Between the shoulder crank and the forearm's tail of a palletizing robot, this link pushes and pulls with 19 kN in normal work and 63 kN at the drive's peak torque. Its two parallel pivots are 1,100 mm apart. Each is a 40 mm pin carrying two tapered roller bearings, 68 mm outside and 19 mm wide, with 50 × 68 × 8 seals outside them, in a fork slot 82 mm wide. From 300 to 600 mm above the lower pivot, moving cables come within 25 mm of the line between the pivots on its front side; behind that line 250 mm is free. The halls are dusty, and 100 links are needed a year.

A straight beam of useful depth would rub the cables, so the link bows to the rear: its front edge runs 24 mm behind the pivot line and its rear edge 156 mm. That puts the load about 90 mm off the section's middle, and bending now sets the size.

A hollow section, 132 × 66 mm with walls of about 10 mm, sees roughly 78 MPa at 63 kN, counted at a core opening and with its rounded corners. Ductile iron carries that with a good margin. Sand casting gives the curve, the hollow and the eyes together. Three openings in the rear wall support the core and let the sand out.

The eyes are 70 mm wide, which leaves 6 mm each side in the fork. Each has a 28 mm deep seat from both faces for bearing and seal. A 14 mm shoulder between the seats holds the outer rings apart.

CAD program (build123d, mm):

```python
"""Drive link."""

import math
from functools import cache
from build123d import *

LOWER_ARM = 1100
DRAFT, STOCK = 1.5, 3
EDGE_BREAK = 0.5
PRESS = 0.045
LINK_BEARING = (40, 68, 19)
LINK_SEAT = 28
SHOULDER_STEP = 6
LINK_HALF = 35
EYE = "eye"
CUT = Mode.SUBTRACT


def outline(*points):
    """A face, drawn anticlockwise. (x, y) is a corner, (x, y, r) a rounded one, (x, y, -c) a chamfered one; (x, y, r, EYE) wraps round a circle."""
    spots = [Vector(p[0], p[1]) for p in points]
    wraps = [p[2] if len(p) > 3 else 0 for p in points]
    headings = []
    for k, a in enumerate(spots):
        span = spots[(k + 1) % len(spots)] - a
        headings.append(math.atan2(span.Y, span.X) + math.asin((wraps[k] - wraps[(k + 1) % len(spots)]) / span.length))
    ends, edges = [], []
    for k, p in enumerate(points):
        before, after = (Vector(math.cos(h), math.sin(h)) for h in (headings[k - 1], headings[k]))
        size = p[2] if len(p) > 2 else 0
        if wraps[k]:
            a, b = (spots[k] + Vector(way.Y, -way.X) * size for way in (before, after))
        else:
            back = size * math.tan(math.radians(before.get_angle(after)) / 2) if size > 0 else -size
            a, b = spots[k] - before * back, spots[k] + after * back
        ends.append((a, b, before, size))
    for k, (a, b, before, size) in enumerate(ends):
        if size:
            edges.append(Edge.make_tangent_arc(a, before, b) if size > 0 else Edge.make_line(a, b))
        if (ends[(k + 1) % len(ends)][0] - b).length > 1e-6:
            edges.append(Edge.make_line(b, ends[(k + 1) % len(ends)][0]))
    return Face(Wire(edges))


def oblong(length, width, radius=0, at=(0, 0), tilt=0):
    """A rectangle with round corners."""
    x, y = length / 2, width / 2
    return Pos(*at) * Rot(0, 0, tilt) * outline((-x, -y, radius), (x, -y, radius), (x, y, radius), (-x, y, radius))


def disc(radius, at=(0, 0)):
    return Pos(*at) * Face(Wire.make_circle(radius))


def prism(face, z0, z1):
    return Solid.extrude(Pos(0, 0, z0) * face, (0, 0, z1 - z0))


def spun(*points):
    """A profile of (radius, z) revolved about Z."""
    return Solid.revolve(Plane.XZ * outline(*points), 360, Axis.Z)


def tapered(face, z0, z1, edge=0, draft=DRAFT):
    """The face drawn from z0 to z1 with draft, its far edges rounded."""
    face = face if face.normal_at().Z * (z1 - z0) > 0 else -face
    solid = Solid.extrude_taper(Pos(0, 0, z0) * face, (0, 0, z1 - z0), draft)
    return solid.fillet(edge, [e for e in solid.edges() if abs(e.center().Z - z1) < 0.1]) if edge else solid


def slab(face, z0, z1, edge=0, parting=0):
    """A cast slab from z0 to z1, widest at the parting."""
    if z0 < parting < z1:
        return tapered(face, parting, z1, edge).fuse(tapered(face, parting, z0, edge))
    return tapered(face, z0, z1, edge) if parting <= z0 else tapered(face, z1, z0, edge)


def boss(radius, z0, z1, at=(0, 0), edge=2, parting=0):
    """A round cast boss, widest at the parting."""
    lean, widest = math.tan(math.radians(DRAFT)), min(max(parting, z0), z1)
    rim = [(radius - lean * (widest - z0), z0, edge), *([(radius, widest)] if z0 < widest < z1 else []), (radius - lean * (z1 - widest), z1, edge)]
    return Pos(*at) * spun((0, z0), *rim, (0, z1))


def drilled(diameter, depth, above=0):
    """Feature: a plain hole down from the current locations."""
    add(prism(disc(diameter / 2), -depth, above), mode=CUT)


def faced(diameter, height=8):
    """Feature: a round machined face; what stands above it is cut away."""
    add(prism(disc(diameter / 2), 0, height), mode=CUT)


def bored(diameter, depth, lead=0.8):
    """Feature: a seat with a lead-in chamfer."""
    r = diameter / 2
    add(spun((0, -depth), (r, -depth), (r, -lead), (r + lead, 0), (0, 0)), mode=CUT)


def near(z, at=(0, 0)):
    """A face that looks toward +Z."""
    return Pos(*at, z)


def far(z, at=(0, 0)):
    """A face that looks toward -Z, z beyond the middle."""
    return Pos(*at, -z) * Rot(180, 0, 0)


def cup_seat(bearing):
    """The P7 bore that a bearing's cup is pressed into."""
    return bearing[1] - PRESS


def bearing_seats(bearing, half, depth, at=(0, 0), middle=0, face=0):
    """Feature: an eye with a seat on each side for a tapered bearing and its seal, and a shoulder between."""
    with Locations(near(middle + half, at), far(half - middle, at)):
        if face:
            faced(face)
        bored(cup_seat(bearing), depth)
    with Locations(near(middle + half, at)):
        drilled(bearing[1] - SHOULDER_STEP, 2 * half)


def flat_at(shape, place):
    """The flat face of a shape that lies at a place."""
    plane = Plane(place)
    level = [f for f in shape.faces().filter_by(GeomType.PLANE) if f.normal_at().dot(plane.z_dir) > 0.9999 and abs(plane.to_local_coords(f.center()).Z) < 0.01]
    return min(level, key=lambda f: (f.center() - plane.origin).length)


def break_rims(shape, places, size=EDGE_BREAK):
    """Feature: the broken outer edge of the cut face at each place."""
    chamfer([edge for place in places for edge in flat_at(shape, place).outer_wire().edges()], size)


LINK_RIMS = [side(LINK_HALF, (0, y)) for side in (near, far) for y in (0, LOWER_ARM)]
LINK_BOW, LINK_WALL = (24, 156, 210, 880), 10  # inner and outer edge, lower and upper bend


@cache
def drive_link_body():
    inner, outer, low, high = LINK_BOW
    side = outline((0, 0, 53, EYE), (outer, low, 220), (outer, high, 220), (0, LOWER_ARM, 53, EYE), (inner, high - 10, 200), (inner, low, 200))
    with BuildPart() as body:
        add(slab(side, 2 - LINK_HALF, LINK_HALF - 2, 16))
        add([boss(56, -LINK_HALF - STOCK, LINK_HALF + STOCK, (0, y)) for y in (0, LOWER_ARM)])
    return body.part


@cache
def drive_link_room():
    inner, outer, low, high = LINK_BOW
    inner, outer, half = inner + LINK_WALL + 1, outer - LINK_WALL - 1, LINK_HALF - 2 - LINK_WALL
    with BuildPart() as room:
        add(slab(outline((-14, 75, 12), (64, 50, 12), (outer, low + 3, 210), (outer, high - 3, 210), (64, 1046, 12), (-14, 1020, 12), (inner, high - 8, 210), (inner, low - 2, 210)), -half, half, 8))
        for y in (300, 550, 800):  # core openings
            add(slab(oblong(90, 56, 10, (outer + 15, y)), -13, 13, 6))
    return room.part


with BuildPart() as link:
    add(drive_link_body())
    add(drive_link_room(), mode=CUT)
    for y in (0, LOWER_ARM):
        bearing_seats(LINK_BEARING, LINK_HALF, LINK_SEAT, (0, y), face=116)
    break_rims(link.part, LINK_RIMS)

result = link.part
```
